Needed: the fixed support inside an outrunner motor, 200 a year. z runs forward from its rear face, where a flat mounting cross, its arms at 45° to the leads, is attached by four M5 screws on a 40 mm circle, one of them in line with the leads, entering 11 mm. Rear bearing: 26 mm outside, z 3 to 11, pushed forward with 340 N. Front bearing: 28 mm outside, z 37.5 to 44.5, sliding, with 1.9 mm of springs and shim behind it. Each takes 853 N radially. A 14 mm shaft turns between them. The wound core has a 48 mm bore, z 9.8 to 39.2, and a groove for half of a 3 x 12 pin at its front end, 184.5° round from the leads; torque 6.7 N m. From radius 25 to 40, wires fill everything ahead of z = 5, or z = 6 outside radius 33. The rotor, 91 mm across, turns ahead of z = 7.5. Three 4 mm leads, 5 mm apart, leave sideways, at z = 3.2 where they pass radius 28, and fall rearward by 7°. Air must carry off 210 W.

Both bearings and the core must share one axis, so I turn a single tube from 7075-T6 bar, then mill its rear. The rear bearing seat, 25.98 mm, is a press fit and ends in a shoulder at z = 11 that takes the push. The front seat, 28.02 mm, lets its bearing slide; the nose round it is 31 mm outside.

The core slides over a 47.92 mm seat, which leaves room for adhesive, up to a shoulder at z = 9.8. A groove takes the other half of the pin.

For air, eight windows open the rear plate and leave eight ribs 3 mm wide. A ring, 91 by 86 mm, ties their ends together and stops 1 mm behind the rotor. The window for the leads is cut deeper, to radius 24.3. Eight blind holes, 7.5 mm wide and 33 mm deep, lighten the tube and leave at least 0.9 mm of wall under the core.

The model, in CadQuery:

```python
"""Stator carrier."""

import math
import cadquery as cq

MOTOR_D = 91
EDGE = 0.3  # broken edges
LEAD_IN = 0.5  # chamfers on seats and bores
DRILL_POINT = 140
PITCH = {4: 0.7, 5: 0.8, 6: 1.0}
CROSS_T = 5
CROSS_SCREW_PCD = 40
STATOR_AT, STATOR_L = 14.5, 30
STATOR_BORE = 48
TEETH = 24
TOOTH_ANGLE = 4.5
LAMINATIONS = 140
LAMINATION_PITCH = 0.21
PIN_L = 12
PIN_GROOVE_D = 3.05
PIN_TOOTH = 12
CORE_L = LAMINATIONS * LAMINATION_PITCH
COAT_END = (STATOR_L - CORE_L) / 2
CORE_AT = STATOR_AT + COAT_END
TOOTH_PITCH = 360 / TEETH
PIN_ANGLE = TOOTH_ANGLE + PIN_TOOTH * TOOTH_PITCH
REAR_BEARING_AT = 8
REAR_W = 8
FRONT_BEARING_AT = 42.5
FRONT_W = 7
WAVES = 2
WAVE_T = 0.3
WAVE_HIGH = 1.1
SHIM_T = 0.5
WAVE_AT = FRONT_BEARING_AT - WAVE_HIGH - (WAVES - 1) * WAVE_T
CARRIER_AT = CROSS_T
CARRIER_FLAT_R, RIB_DROP, RIB_END = 23.5, 4, 0.7  # the rear falls from the flat to the rim
GUARD_R, GUARD_REAR, GUARD_FRONT = 43, 5, 6.5
PLATE_T, PLATE_R = 4.2, 33
TUBE_D, STATOR_SEAT_D = 49.5, STATOR_BORE - 0.08  # the seat leaves room for adhesive
RELIEF_W, RELIEF_DEEP = 1.5, 0.3
NOSE_D, NOSE_FILLET = 31, 4
REAR_SEAT_D, FRONT_SEAT_D, WAIST_BORE = 25.98, 28.02, 22  # 26 N7 for the 6000 and 28 G7 for the 6902
REAR_MOUTH = 0.8
RIB_W, RIB_OFFSET, RIB_ANGLE, RIB_CHAMFER = 3, 8.5, 7.5, 0.8
SIDE_WINDOW, ARM_WINDOW = 27.5, 30.5  # inner edges: between the cross's arms, and under them
LEAD_WINDOW = 24.3  # the window that the leads leave by is deeper
WINDOW_ROOT, WINDOW_CORNER, WINDOW_DEEP = 2, 1.5, 6.8
CARRIER_THREAD, CARRIER_DRILL = 14, 16
POCKET_D, POCKET_R, POCKET_DEEP, POCKET_ANGLE = 7.5, 19, 33, 30  # lightening holes under the cross
SHOULDER_Z = CORE_AT - CARRIER_AT
SEAT_END_Z = STATOR_AT + STATOR_L - CARRIER_AT
CARRIER_L = FRONT_BEARING_AT + FRONT_W - CARRIER_AT
REAR_SEAT_Z = REAR_BEARING_AT + REAR_W - CARRIER_AT
FRONT_SEAT_Z = WAVE_AT - SHIM_T - CARRIER_AT
PIN_Z = SHOULDER_Z + CORE_L - PIN_L
RIB_SLOPE = RIB_DROP / (MOTOR_D / 2 - CARRIER_FLAT_R)


def polar(r, degrees):
    return r * math.cos(math.radians(degrees)), r * math.sin(math.radians(degrees))


def tap_drill(d):
    return d - PITCH[d]


def blind_hole(d, depth, drill_d=None, drill_depth=None):
    """A hole up from z = 0 with a chamfered mouth and the drill's point; a thread stands at its major diameter."""
    r, end = (drill_d or d) / 2, drill_depth or depth
    step = [(r, depth), (d / 2, depth)] if drill_d else []
    point = end + r / math.tan(math.radians(DRILL_POINT / 2))
    return (
        cq.Workplane("XZ")
        .polyline([(0, 0), (0, point), (r, end), *step, (d / 2, EDGE), (d / 2 + EDGE, 0)])
        .close()
        .revolve(360, (0, 0), (0, 1))
    )


def tapped_hole(d, depth, drill_depth):
    return blind_hole(d, depth, tap_drill(d), drill_depth)


def flank_y(x, angle, offset):
    """A window along +x has its flank at that angle, passing the axis at that offset."""
    return x * math.tan(math.radians(angle)) + offset / math.cos(math.radians(angle))


def flank_x(r, angle, offset):
    """Where that flank crosses the radius r."""
    return r * math.cos(math.radians(angle) + math.asin(offset / r))


def gap_sketch(foot, angle, offset, root):
    """The gap between two ribs, along +x: it starts at foot with rounded corners and is open at the rim."""
    far = MOTOR_D / 2 + 3
    points = [(x, side * flank_y(x, angle, offset)) for x, side in ((foot, -1), (far, -1), (far, 1), (foot, 1))]
    return cq.Sketch().polygon([*points, points[0]]).vertices("<X").fillet(root).reset()


def window_cutter(gap, r, corner, deep):
    """The part of a gap that goes through, inside the radius r."""
    return (
        cq.Workplane()
        .placeSketch(gap)
        .extrude(deep)
        .intersect(cq.Workplane().circle(r).extrude(deep))
        .edges("|Z")
        .edges(">Y or <Y")
        .fillet(corner)
    )


def edge_line(angle, offset, height):
    """Where a flank meets a conical face, height(r), as z = z0 + slope * x."""
    (x0, z0), (x1, z1) = [(flank_x(r, angle, offset), height(r)) for r in (28, 44)]
    slope = (z1 - z0) / (x1 - x0)
    return z0 - slope * x0, slope


def sloping_chamfer(foot, angle, offset, root, line, size, floor):
    """What a chamfer of 45 degrees takes off a gap's sloping edge on the rear face, as far as the gap's floor."""
    z0, slope = line
    outlines = []
    for grow in (-0.1, size + 0.8):
        prism = (
            cq.Workplane()
            .placeSketch(gap_sketch(foot - grow, angle, offset + grow, root + grow))
            .extrude(40, both=True)
            .translate((-slope * grow, 0, 0))
        )
        slant = cq.Face.makePlane(200, 200, (0, 0, z0 + size - grow), (-slope, 0, 1))
        outlines.append(slant.intersect(prism.val()).Faces()[0].outerWire())
    above = cq.Workplane(origin=(0, 0, floor - 0.05)).rect(200, 200).extrude(20)
    return cq.Workplane(obj=cq.Solid.makeLoft(outlines, True)).cut(above)


def rib_rear(r):
    return (r - CARRIER_FLAT_R) * RIB_SLOPE


SIDE_FLANK = (RIB_ANGLE, RIB_OFFSET - RIB_W / 2)
ARM_FLANK = (45 - RIB_ANGLE, -RIB_OFFSET - RIB_W / 2)
CARRIER_WINDOWS = [(LEAD_WINDOW, SIDE_FLANK, (0,)), (SIDE_WINDOW, SIDE_FLANK, (90, 180, 270)), (ARM_WINDOW, ARM_FLANK, (45, 135, 225, 315))]
POCKETS = [polar(POCKET_R, turn + side * POCKET_ANGLE) for turn in range(0, 360, 90) for side in (-1, 1)]

rim, seat = MOTOR_D / 2, STATOR_SEAT_D / 2
nose_mid = NOSE_FILLET * (1 - math.sqrt(0.5))
carrier = (
    cq.Workplane("XZ")
    .polyline([
        (REAR_SEAT_D / 2 + REAR_MOUTH, 0), (CARRIER_FLAT_R, 0), (rim - RIB_END, rib_rear(rim - RIB_END)), (rim, rib_rear(rim - RIB_END) + RIB_END),
        (rim, GUARD_FRONT), (GUARD_R, GUARD_FRONT), (PLATE_R, PLATE_T), (TUBE_D / 2, PLATE_T), (TUBE_D / 2, SHOULDER_Z),
        (seat - RELIEF_DEEP, SHOULDER_Z), (seat - RELIEF_DEEP, SHOULDER_Z + RELIEF_W), (seat, SHOULDER_Z + RELIEF_W),
        (seat, SEAT_END_Z - LEAD_IN), (seat - LEAD_IN, SEAT_END_Z), (NOSE_D / 2 + NOSE_FILLET, SEAT_END_Z),
    ])
    .threePointArc((NOSE_D / 2 + nose_mid, SEAT_END_Z + nose_mid), (NOSE_D / 2, SEAT_END_Z + NOSE_FILLET))
    .polyline([
        (NOSE_D / 2, CARRIER_L), (FRONT_SEAT_D / 2 + LEAD_IN, CARRIER_L), (FRONT_SEAT_D / 2, CARRIER_L - LEAD_IN),
        (FRONT_SEAT_D / 2, FRONT_SEAT_Z), (WAIST_BORE / 2, FRONT_SEAT_Z), (WAIST_BORE / 2, REAR_SEAT_Z), (REAR_SEAT_D / 2, REAR_SEAT_Z),
        (REAR_SEAT_D / 2, REAR_MOUTH),
    ], includeCurrent=True)
    .close()
    .revolve(360, (0, 0), (0, 1))
)

# Eight windows leave the ribs, which stand proud of the guard ring
for foot, flank, angles in CARRIER_WINDOWS:
    sketch = gap_sketch(foot, *flank, WINDOW_ROOT)
    gap = cq.Workplane().placeSketch(sketch).extrude(GUARD_REAR)
    window = window_cutter(sketch, GUARD_R, WINDOW_CORNER, WINDOW_DEEP)  # round outer corners
    bevel = sloping_chamfer(foot, *flank, WINDOW_ROOT, edge_line(*flank, rib_rear), RIB_CHAMFER, GUARD_REAR)
    for angle in angles:
        for cutter in (gap, window, bevel):
            carrier = carrier.cut(cutter.rotate((0, 0, 0), (0, 0, 1), angle))

thread = tapped_hole(5, CARRIER_THREAD, CARRIER_DRILL).val()
pocket = blind_hole(POCKET_D, POCKET_DEEP).val()
carrier = carrier.cut(cq.Workplane().polarArray(CROSS_SCREW_PCD / 2, 0, 360, 4).eachpoint(lambda loc: thread.moved(loc)))
carrier = carrier.cut(cq.Workplane().pushPoints(POCKETS).eachpoint(lambda loc: pocket.moved(loc)))
carrier = carrier.cut(
    cq.Workplane(origin=(0, 0, PIN_Z))
    .moveTo(*polar(STATOR_BORE / 2, PIN_ANGLE))
    .circle(PIN_GROOVE_D / 2)
    .extrude(CARRIER_L)
)

result = carrier
```
